Wanted: the lower shell of a toy quadcopter's right front arm, including the foot it lands on. Measure from the hinge axis, x along the arm, z up from the floor, in mm.

- Hinge post 5 across; the root may fill z = 4 to 7.75, and can rise by 0.15.
- Open stop: a fixed face 57° anticlockwise of the arm, offset 0.6 from the axis toward the arm, starting 5.2 from the axis and reaching up to z = 5.5. A 10 N push at x = 40.5 ends here.
- Folding: from this stop the arm turns 41° clockwise, to the body's flank. A steel leaf on the frame, 123° clockwise of the open arm and reaching down to z = 6.3, presses on the root with 2 to 5.6 N, and must hold the arm open or folded.
- Upper shell: 8 wide, joint at z = 7.75 to x = 8, rising to 11.5 at x = 35. It has a 2.9 mm boss at x = 29, ending at z = 9.07, for a 1.4 x 5 screw with a 2.7 mm head, and at the tip a motor sleeve 10.4 across, narrowing upward, with a springy barb 2.6 wide, reaching 5.65 from the motor's axis, top at z = 12.3.
- Motor: 7 across, axis x = 40.5, base at z = 3.1. It must not be driven down in a hard landing.
- Two 0.6 mm leads pass from its base to the root, and must not hang outside. Ribs in the upper shell, at x = 11 and 24.5, hold them against its side wall.
- 100,000 a year.

The stop load comes first: 10 N x 40.5 mm = 405 N mm. A heel on the root reaches 7.4 mm out and meets the fixed face at a mean radius of 6.3 mm, with 64 N. When the root has risen by its 0.15 mm, they share 2.2 x 1.35 mm, or 22 MPa. PA6 takes that, and the landings too.

Injection moulding gives 0.6 mm walls. The heel is solid and about 2 mm through, so its face may sink a little. The foot is hollow, with three stepped ribs whose steps lie 0.2 mm below the motor's base and back it up. A half-round duct on the foot's inner side lets the leads climb from the base into the beam, and at the root a lane leads them round a closed hub, clear of the post. A lobe on the root, reaching 5.8 mm from the axis, must push the steel leaf back before the arm can turn, and so holds it open or folded.

A lug at the tip has an eye 3.1 mm wide that snaps over the barb with 0.15 mm of play. The screw's column recesses round the boss, which locates the shells. A 14 x 3.2 mm slot lightens the underside. The foot's two framed side slots need a slide each.

The model, in FreeCAD:

```python
"""Front right arm cover."""

import math
import FreeCAD as App
import Part
from FreeCAD import Vector

SIDES = (1, -1)
DRAFT = 0.6  # of ribs, bosses and bores
LEAD_IN = 0.3
WALL = 0.9
BELLY = 2.1
SEAM = 11.5
FLOOR = BELLY + WALL
ARM_ANGLE = 57
FOLD = 41  # until the arm lies against the flank
POST_D = 5
EYE_PLAY = 0.2
STOP_Y = 0.6
HEEL_REACH = 7.4
HEEL_L = 3.7
CAM_AT, CAM_R, CAM_CREST, CAM_OVER, CAM_LEAD, CAM_LOW = 4.9, 1.3, 5.8, 4, (0.6, 0.8), 2.5  # the 4 degrees help to place a second lobe, which only the upper shell's root has
ARM_L, ARM_W, ARM_H = 40.5, 8, 7.5
TOP_WALL, COVER_WALL = 0.7, 0.6
TOP_BEVEL, COVER_BEVEL = (1.6, 1.8), (0.7, 0.7)
KNEE, WRIST = 8, 35
FRONT, REAR = -1, 1
ROOT_STEP = ARM_H / 2
ROOT_R, ROOT_PLATE, ROOT_OPEN = 4.9, 0.9, -0.4
EYE_HUB_R, LANE_W, LANE_MOUTH, CHANNEL_START = 3.25, 1, 2.4, 2.4  # a closed hub keeps the motor leads off the post
ARM_SCREW_X = 29
ARM_SEAT = 2.5
ARM_COLUMN_D = 4.4
ARM_SPIGOT = 1.1
ARM_SLOT_X, ARM_SLOT_L, ARM_SLOT_W = 18, 14, 3.2  # lightens the cover's underside, beside the leads
POD_TOP = 24.3
CAP_T = 1.2
FOOT_R, FOOT_KNEE_R, FOOT_KNEE_Z, FOOT_TAPER, FOOT_KNEE_ROUND, FOOT_SOLE_BLEND = 5.3, 5.2, 3.8, 22, 4, 0.9
FOOT_SLOT_W, FOOT_SILL_W, FOOT_SLOT_Z, FOOT_SILL_Z, FOOT_SLOT_R = 3.2, 2.4, 8.4, 1.7, 0.4  # a framed slot in each side, which narrows with the foot
FOOT_SLOT_AT = {FRONT: 1.2, REAR: 0.3}  # from the motor's axis toward the lug
FOOT_SEAT_R, FOOT_RIB_ANGLES, FOOT_PLAY = 2.8, (0, 125, -125), 0.2
DUCT_W, DUCT_ROOT, DUCT_REACH, DUCT_Z, DUCT_SLOPE, DUCT_ROUND = 5.6, 2, 7.8, 0.2, 18, 1.5  # its underside rises from the sole
LUG_W, LUG_REACH, LUG_BOTTOM, LUG_TOP, LUG_EYE_W = 5.8, 6.6, 10.4, 15, 3.1
CHEEK_R = 6
CHEEK_W = 9.2
BARB_R = 5.65
BARB_TOP = 12.3
CATCH_PLAY = 0.15
CLEAR_D = 1.6
WELL_D = 3
BOSS_D = 3.1
MOTOR_D = 7
MOTOR_L = 20
MOTOR_TOP = POD_TOP - CAP_T
MOTOR_BASE = MOTOR_TOP - MOTOR_L

ORIGIN, UP, DOWN = Vector(0, 0, 0), Vector(0, 0, 1), Vector(0, 0, -1)


def lean(height, angle=DRAFT):
    return height * math.tan(math.radians(angle))


def outline(*steps):
    """A closed wire with straight lines between its steps. A step is a point, or the start, middle and end of an arc."""
    steps = [step if isinstance(step, tuple) else (step,) for step in steps]
    edges = []
    for step, following in zip(steps, steps[1:] + steps[:1]):
        if len(step) == 3:
            edges.append(Part.Arc(*step).toShape())
        edges.append(Part.makeLine(step[-1], following[0]))
    return Part.Wire(edges)


def rounding(before, corner, after, radius):
    """Start, middle and end of the arc that rounds a corner."""
    back, on = (before - corner).normalize(), (after - corner).normalize()
    half = back.getAngle(on) / 2
    reach = radius / math.tan(half)
    middle = (back + on).normalize() * (radius / math.sin(half) - radius)
    return corner + back * reach, corner + middle, corner + on * reach


def inward(corners, distance):
    """The corners of a counterclockwise polygon whose sides have moved in."""
    moved = []
    for i, corner in enumerate(corners):
        a = UP.cross((corner - corners[i - 1]).normalize())
        b = UP.cross((corners[(i + 1) % len(corners)] - corner).normalize())
        moved.append(corner + (a + b) * (distance / (1 + a.dot(b))))
    return moved


def post_d(z):
    return POST_D - 2 * lean(z - FLOOR)


def arm_seam(end, x):
    """Height of the seam between an arm's top and its cover."""
    return SEAM + end * ROOT_STEP * min(max((WRIST - x) / (WRIST - KNEE), 0), 1)


def beam_form(end, up, inset=0, start=0):
    """The upper (up = 1) or lower half of the beam; with an inset, the channel inside it."""
    half, high = ARM_W / 2 - inset, ARM_H / 2 - inset
    across, down = (size - 0.6 * inset for size in (TOP_BEVEL if up > 0 else COVER_BEVEL))
    right = [(half, 0), (half - lean(high - down, 1), high - down), (half - across, high)]
    sections = []
    for x in (start, KNEE, WRIST, ARM_L):
        sections.append(outline(*[Vector(x, y, arm_seam(end, x) + up * z) for y, z in right + [(-y, z) for y, z in reversed(right)]]))
    return Part.makeLoft(sections, True, True)


def drum(radius, seam, up, height):
    """A round of one half of a root. In the upper half it has a lead-in for the detent leaf, which is pushed down past it."""
    (across, down), rim = CAM_LEAD, radius - lean(height)
    edge = [(rim, height - down), (rim - across, height)] if up > 0 else [(rim, height)]
    profile = outline(*[Vector(r, 0, seam + up * z) for r, z in [(0, 0), (radius, 0), *edge, (0, height)]])
    return Part.Face(profile).revolve(ORIGIN, UP, 360)


def root_form(end, up):
    """Half of the drum at the root of a right arm. The half that lies at the frames' seam has lobes on both sides, and so serves both hands;
    the other carries the heel, and only the working lobe, which leaves the leads room to wind on."""
    seam, lobe, height = arm_seam(end, 0), 180 - ARM_ANGLE - FOLD / 2, ARM_H / 2 if up != end else CAM_LOW
    root = drum(ROOT_R, seam, up, ARM_H / 2)
    crest = drum(CAM_CREST, seam, up, height)
    for angle in ([hand * (lobe + past) for hand in SIDES for past in (0, FOLD + 2 * CAM_OVER)] if up != end else [end * lobe]):
        cam = drum(CAM_R, seam, up, height).translated(Vector(CAM_AT, 0, 0)).rotated(ORIGIN, UP, angle)
        root = root.fuse(cam.common(crest))
    if up == end:
        heel = [(ROOT_R - 1.4, STOP_Y), (HEEL_REACH, STOP_Y), (HEEL_REACH - 0.2, STOP_Y + HEEL_L), (HEEL_REACH - 1.7, STOP_Y + HEEL_L + 0.8)]
        corners = [Vector(x, end * y, seam) for x, y in heel[::end]]
        tip = [corner + Vector(0, 0, up * ARM_H / 2) for corner in inward(corners, lean(ARM_H / 2))]
        block = Part.makeLoft([outline(*corners), outline(*tip)], True, True)
        root = root.fuse(block.rotated(ORIGIN, UP, -end * ARM_ANGLE))
    return root.removeSplitter()


def arm_room(end, up):
    """The channel of the beam, the lane in which the motor leads pass round the hub and out at the back, and the eye."""
    seam, free, stand = arm_seam(end, 0), ARM_H / 2 - ROOT_PLATE, Vector(0, 0, up)
    eye = round(post_d(seam + (up - 1) * ARM_H / 4) + EYE_PLAY, 1) / 2
    centre, low = Vector(0, 0, seam), min(seam, seam + up * free)
    room = beam_form(end, up, TOP_WALL if up > 0 else COVER_WALL, CHANNEL_START)
    room = room.fuse(Part.makeCylinder(EYE_HUB_R + LANE_W, free, centre, stand))
    room = room.fuse(Part.makeBox(ROOT_R, LANE_MOUTH, free, Vector(-1.5 * ROOT_R, -LANE_MOUTH / 2, low)))
    if up == end:
        room = room.fuse(Part.makeBox(2 * ROOT_R, 2 * ROOT_R, free, Vector(ROOT_OPEN - 2 * ROOT_R, -end * ROOT_R - ROOT_R, low)))
    room = room.cut(Part.makeCylinder(EYE_HUB_R, ARM_H / 2, centre, stand))
    bore = Part.makeCylinder(eye, ARM_H / 2, centre, stand)
    bore = bore.fuse(Part.makeCone(eye + LEAD_IN, eye, LEAD_IN, Vector(0, 0, seam + up * ARM_H / 2), Vector(0, 0, -up)))
    return room.fuse(bore).removeSplitter()


def pod_revolve(points):
    profile = outline(*[Vector(ARM_L + r, 0, z) for r, z in points])
    return Part.Face(profile).revolve(Vector(ARM_L, 0, 0), UP, 360)


def foot_form(inset=0):
    """The foot as a solid: upright to the knee, and tapering to a round-edged sole; with an inset, the room inside it."""
    at_sole, at_knee = lean(inset, (90 - FOOT_TAPER) / 2), lean(inset, FOOT_TAPER / 2)
    sole = Vector(ARM_L + FOOT_KNEE_R - lean(FOOT_KNEE_Z, FOOT_TAPER) - at_sole, 0, inset)
    knee, blend = Vector(ARM_L + FOOT_KNEE_R - inset, 0, FOOT_KNEE_Z + at_knee), FOOT_SOLE_BLEND - at_sole
    rim = Vector(ARM_L + FOOT_R - inset, 0, SEAM)
    toe_start, toe_end = sole - Vector(blend, 0, 0), sole + (knee - sole).normalize() * blend
    toe = Part.BezierCurve()
    toe.setPoles([toe_start, sole, toe_end])
    bend = rounding(sole, knee, rim, FOOT_KNEE_ROUND - inset)
    half = Part.Wire([
        toe.toShape(),
        Part.makeLine(toe_end, bend[0]),
        Part.Arc(*bend).toShape(),
        Part.makeLine(bend[2], rim),
        Part.makeLine(rim, Vector(ARM_L, 0, SEAM)),
        Part.makeLine(Vector(ARM_L, 0, SEAM), Vector(ARM_L, 0, inset)),
        Part.makeLine(Vector(ARM_L, 0, inset), toe_start),
    ])
    return Part.Face(half).revolve(Vector(ARM_L, 0, 0), UP, 360)


def foot_ribs():
    """Three stepped ribs steady the motor's base and back it up. The leads pass between two of them."""
    seat, top, back = MOTOR_BASE - FOOT_PLAY, SEAM - ARM_H / 2, FOOT_R - COVER_WALL
    points = [(FOOT_SEAT_R - lean(seat), 0), (FOOT_R, 0), (FOOT_R, top + 1), (back - COVER_WALL, top + 1), (MOTOR_D / 2 + lean(top - seat), top), (MOTOR_D / 2, seat), (FOOT_SEAT_R, seat)]
    profile = outline(*[Vector(r, -COVER_WALL / 2, z) for r, z in points])
    rib = Part.Face(profile).extrude(Vector(0, COVER_WALL, 0))
    foot = foot_form(COVER_WALL / 2)
    return [rib.rotated(ORIGIN, UP, angle).translated(Vector(ARM_L, 0, 0)).common(foot) for angle in FOOT_RIB_ANGLES]


def duct_form(inset=0):
    """The half-round bulge on the inner side of the foot, in which the leads climb to the beam; with an inset, the room inside it."""
    root, centre, half, top = ARM_L - DUCT_ROOT, ARM_L - DUCT_REACH + DUCT_W / 2, DUCT_W / 2 - inset, SEAM - ARM_H / 2 + 2
    sections = []
    for z in (top, 0):
        draft = lean(top - z)
        r = half - draft
        sections.append(outline(
            Vector(root - draft, -r, z),
            Vector(root - draft, r, z),
            (Vector(centre, r, z), Vector(centre - r, 0, z), Vector(centre, -r, z)),
        ))
    duct = Part.makeLoft(sections, True, True)

    def underside(x):
        return DUCT_Z + inset / math.cos(math.radians(DUCT_SLOPE)) + lean(root - x, DUCT_SLOPE)

    near, far = root + 1, centre - half - 1
    below = outline(*[Vector(x, -DUCT_W, z) for x, z in [(near, -2), (near, underside(near)), (far, underside(far)), (far, -2)]])
    duct = duct.cut(Part.Face(below).extrude(Vector(0, 2 * DUCT_W, 0)))
    bottom = min(duct.Faces, key=lambda face: face.CenterOfMass.z)
    edges = sorted(bottom.Edges, key=lambda edge: edge.CenterOfMass.x)[:-1]
    return duct.makeFillet(DUCT_ROUND - inset, edges)


def foot_slots(end):
    """Straight across the foot, from inside its wall outward."""
    inner = ARM_L + FOOT_SLOT_AT[end] - FOOT_SLOT_W / 2
    outer = inner + FOOT_SLOT_W
    points = [(inner, FOOT_SLOT_Z), (inner, FOOT_SILL_Z), (inner + FOOT_SILL_W, FOOT_SILL_Z), (outer, FOOT_KNEE_Z), (outer, FOOT_SLOT_Z)]
    corners = [Vector(x, -MOTOR_D / 4, z) for x, z in points]
    frame = outline(*[rounding(corners[i - 1], corners[i], corners[(i + 1) % len(corners)], FOOT_SLOT_R) for i in range(len(corners))])
    slot = Part.Face(frame).extrude(Vector(0, -FOOT_R, 0))
    return Part.makeCompound([slot, slot.mirror(ORIGIN, Vector(0, 1, 0))])


def lug_eye():
    return Part.makeBox(4, LUG_EYE_W, BARB_TOP + CATCH_PLAY - LUG_BOTTOM, Vector(ARM_L + LUG_REACH - 3, -LUG_EYE_W / 2, LUG_BOTTOM))


def lug_plan(z):
    """The outer part of the lug, with its two outer corners rounded."""
    draft = lean(z - LUG_BOTTOM, 1)
    inner, outer, half = ARM_L + LUG_REACH - 3 + draft, ARM_L + LUG_REACH - draft, LUG_W / 2 - draft
    a, b, c, d = Vector(inner, -half, z), Vector(outer, -half, z), Vector(outer, half, z), Vector(inner, half, z)
    return outline(a, rounding(a, b, c, 0.5 - draft), rounding(b, c, d, 0.5 - draft), d)


end = FRONT

seam = arm_seam(end, ARM_SCREW_X)
seat = seam - ARM_SEAT

# for the screw; its foot follows the sloping floor
column = Part.makeCylinder(ARM_COLUMN_D / 2, ARM_H / 2, Vector(ARM_SCREW_X, 0, seat + WALL + ARM_SPIGOT), DOWN)
column = column.common(beam_form(end, -1, COVER_WALL / 2))

# leads the barb in
ramp = pod_revolve([(0, LUG_TOP - 1.4), (FOOT_R, LUG_TOP - 1.4), (BARB_R + 0.25, LUG_TOP), (0, LUG_TOP)])
ramp = ramp.common(Part.makeBox(LUG_REACH, LUG_EYE_W, LUG_TOP, Vector(ARM_L + LUG_REACH / 2, -LUG_EYE_W / 2, SEAM)))

lug = pod_revolve([(0, LUG_BOTTOM), (CHEEK_R, LUG_BOTTOM), (CHEEK_R, SEAM), (CHEEK_R - 0.05, LUG_TOP), (0, LUG_TOP)])
# its cheeks slope down round the sleeve
cheek = [(CHEEK_W / 2, LUG_BOTTOM), (CHEEK_W / 2, SEAM), (CHEEK_W / 2 - 0.6, LUG_TOP - 1.5), (LUG_W / 2 - 0.2, LUG_TOP - 0.1)]
cheeks = outline(*[Vector(ARM_L, y, z) for y, z in cheek + [(-y, z) for y, z in reversed(cheek)]])
lug = lug.common(Part.Face(cheeks).extrude(Vector(LUG_REACH, 0, 0)))
lug = lug.fuse(Part.makeLoft([lug_plan(LUG_BOTTOM), lug_plan(LUG_TOP)], True, True)).removeSplitter()
lug = lug.cut(pod_revolve([(0, SEAM), (FOOT_R, SEAM), (FOOT_R + lean(LUG_TOP - SEAM), LUG_TOP), (0, LUG_TOP)]))
lug = lug.cut(ramp)
lug = lug.cut(lug_eye())
lug = lug.cut(pod_revolve([(FOOT_R, LUG_BOTTOM), (FOOT_R + 3, LUG_BOTTOM), (FOOT_R + 3, LUG_BOTTOM + 1.5)]))  # its underside slopes down to the foot

cover = foot_form().cut(foot_slots(end))
for form in (duct_form(), lug, beam_form(end, -1), root_form(end, -1)):
    cover = cover.fuse(form)
cover = cover.removeSplitter()
cover = cover.cut(arm_room(end, -1))
cover = cover.cut(foot_form(COVER_WALL))
cover = cover.cut(duct_form(COVER_WALL))
for rib in foot_ribs():
    cover = cover.fuse(rib)

slot_z, slot_r = arm_seam(end, ARM_SLOT_X), ARM_SLOT_W / 2
left, right = ARM_SLOT_X - ARM_SLOT_L / 2, ARM_SLOT_X + ARM_SLOT_L / 2
slot = outline(
    (Vector(right - slot_r, -slot_r, slot_z), Vector(right, 0, slot_z), Vector(right - slot_r, slot_r, slot_z)),
    (Vector(left + slot_r, slot_r, slot_z), Vector(left, 0, slot_z), Vector(left + slot_r, -slot_r, slot_z)),
)
cover = cover.cut(Part.Face(slot).extrude(Vector(0, 0, -ARM_H)))

cover = cover.fuse(column)
cover = cover.cut(Part.makeCylinder(WELL_D / 2, ARM_H / 2, Vector(ARM_SCREW_X, 0, seat), DOWN))
cover = cover.cut(Part.makeCylinder(CLEAR_D / 2, WALL, Vector(ARM_SCREW_X, 0, seat)))
cover = cover.cut(Part.makeCylinder(BOSS_D / 2, ARM_SPIGOT, Vector(ARM_SCREW_X, 0, seat + WALL)))

result = cover.removeSplitter()
Part.show(result)
```
